A quarter turn of a handle closes this circuit breaker: an 18 mm shaft turns a crank clockwise, seen from the front, and its roller raises a lifter by 37.2 mm. From the shaft's axis, the roller's shoulder screw, with an M8 thread, sits on the rear side at a radius of 31 mm, at rest 13° below horizontal on the left, and a 6 mm return-spring post points forward at a radius of 22 mm, at rest 45° up on the right. The shaft drives through a 5 mm cross pin, 28 mm long and upright at rest, with up to 350 N × 0.3 m = 105 N m, and must then turn back 90° alone while the crank stays up; there is 14.3 mm between the bearing block in front and the lifter behind, the pin's axis lies 6.65 mm behind that block, side plates stand 44 mm from the axis, and 400 are made a year.

Lost motion is the main demand: the shaft returns while the crank stays up. So the crank runs loose on the shaft, and two dogs, left standing in a round recess in its rear face, take the cross pin. Their faces leave the pin a quarter turn.

The recess has a radius of 16 mm, 2 mm beyond the pin's ends, and the hub's radius of 20 mm leaves a 4 mm rim. It is 8.9 mm deep in a 12.7 mm plate; the remaining 3.8 mm floor lies against the pin and keeps the crank from sliding backward. A 5 mm hole through the rim lets the pin be driven in with the crank in place.

At 105 N m each dog takes about 105/(2 × 0.0115) = 4.6 kN on a short face, so the crank is C45. Outline, dogs and bores are milled in one set-up, which keeps them true to each other.

The roller's arm ends 41 mm from the axis, 3 mm inside the side plates.

The model, in CadQuery:

```python
"""Crank. The shaft's cross pin drives its two dogs, and turns back between them."""

import math
import cadquery as cq


def polar(radius, angle, about=(0, 0)):
    a = math.radians(angle)
    return (about[0] + radius * math.cos(a), about[1] + radius * math.sin(a))


def heading(a, b):
    return math.degrees(math.atan2(b[1] - a[1], b[0] - a[0]))


PLATE_8 = 12.7
RUN = 0.05
SHAFT_D = 18
CRANK_T = PLATE_8
CRANK_R = 31
CRANK_START = 193
CRANK_POST_R = 22
CRANK_POST_START = 45
DOG_DEPTH = 8.9
POST_D = 6


def link(a, a_radius, b, b_radius):
    """Two round ends joined by their tangents."""
    way, spread = heading(a, b), math.degrees(math.acos((a_radius - b_radius) / math.dist(a, b)))
    first = [polar(a_radius, way + t, a) for t in (spread, 180, -spread)]
    second = [polar(b_radius, way + t, b) for t in (-spread, 0, spread)]
    return (
        cq.Workplane("XZ")
        .moveTo(*first[0])
        .threePointArc(first[1], first[2])
        .lineTo(*second[0])
        .threePointArc(second[1], second[2])
        .close()
        .extrude(-CRANK_T)
    )


def dog_recess():
    dog = 2.5 + RUN
    radius = 16
    reach = math.sqrt(radius**2 - dog**2)
    return (
        cq.Workplane("XZ", origin=(0, CRANK_T, 0))
        .moveTo(dog, dog)
        .lineTo(reach, dog)
        .threePointArc(polar(radius, -45), (-dog, -reach))
        .lineTo(-dog, -dog)
        .lineTo(-reach, -dog)
        .threePointArc(polar(radius, 135), (dog, reach))
        .close()
        .extrude(DOG_DEPTH)
        .edges("|Y")
        .fillet(2)
    )


pin, post = polar(CRANK_R, CRANK_START), polar(CRANK_POST_R, CRANK_POST_START)

crank = link((0, 0), 20, pin, 10).union(link((0, 0), 20, post, 7))
crank = crank.cut(dog_recess())
for d, point in ((SHAFT_D, (0, 0)), (8, pin), (POST_D, post)):
    crank = crank.cut(cq.Workplane("XZ").moveTo(*point).circle(d / 2).extrude(-CRANK_T))
crank = crank.cut(cq.Workplane("XY", origin=(0, CRANK_T / 2, -30)).circle(5 / 2).extrude(60))

result = crank
```
